A robot's mast may turn 340° and must then be caught softly. A pin under the mast pushes this part along a rod into one of two urethane buffers.

Datum: mast axis, at the rod's height; mm.

- The rod is 6 across and runs left to right, 53.5 in front of the axis. The buffers leave 20 of its length free.
- The pin, 8 across, circles at radius 42.5, from 3 below the rod's centre to 8 above. It may come from either side.
- The buffers yield up to 21.5; the pin must not slip off before that. It pushes with up to 3.3 kN.
- The mast's underside is 8 above the rod's centre, and a flat ledge 6.5 below can keep the part level.
- A drum of radius 35 turns about the axis.
- 300 a year.

The pin's path is an arc while this part moves straight, so the pin creeps along whatever it pushes. I give the body a nose, 4 mm wide, that reaches to 36 mm from the mast axis, 1 mm short of the drum. The pin then stays on it for 28 mm of travel, more than the 21.5 needed.

A narrow nose costs little of the turning range but is highly stressed. At full travel the pin pushes about 5.4 mm beyond the end of the root fillet: 3,300 x 5.4 = 17,800 N mm on 33 mm³, or 540 MPa. Soft 304 would bend, so the dog is 420 stainless, milled and hardened. Fillets of 2.5 mm ease the root.

The body is 20 x 12 mm and 12.4 mm high, with a 6.1 mm bore to slide on the rod. Its underside clears the ledge by 0.1 mm, which stops it tipping, and its top clears the mast by 2 mm.

CAD program (CadQuery, mm):

```python
"""Stop dog. The mast's stop pin meets either side of its nose.

The origin lies 29 below the rod's centre and 53.5 in front of the mast axis;
+Y points toward that axis, +Z up.
"""

import cadquery as cq

STOP_H = 35
STOP_ROD_Z = 29
DOG = (20, 12, 12.4)  # along its rod, across it, height
DOG_NOSE = (4, 11.5)  # width, length; the pin stays on it for 28 mm of the dog's way
DOG_ROOT_R = 2.5
DOG_BORE = 6.1

DOG_EYE = (DOG[0] / 2, 0, STOP_ROD_Z)

(long, wide, high), (nose_w, nose_l) = DOG, DOG_NOSE
plan = cq.Workplane("XY", origin=(0, 0, STOP_H - high))
nose = plan.box(nose_w, wide / 2 + nose_l, high, centered=(True, False, False))
bore = cq.Workplane("YZ", origin=DOG_EYE).circle(DOG_BORE / 2).extrude(-long)

dog = (
    plan.box(long, wide, high, centered=(True, True, False))
    .union(nose)
    # the two inner corners at the root of the nose
    .edges("|Z")
    .edges(
        cq.selectors.BoxSelector(
            (-nose_w, wide / 2 - 1, STOP_H - high), (nose_w, wide / 2 + 1, STOP_H)
        )
    )
    .fillet(DOG_ROOT_R)
    .cut(bore)
)

result = dog
```
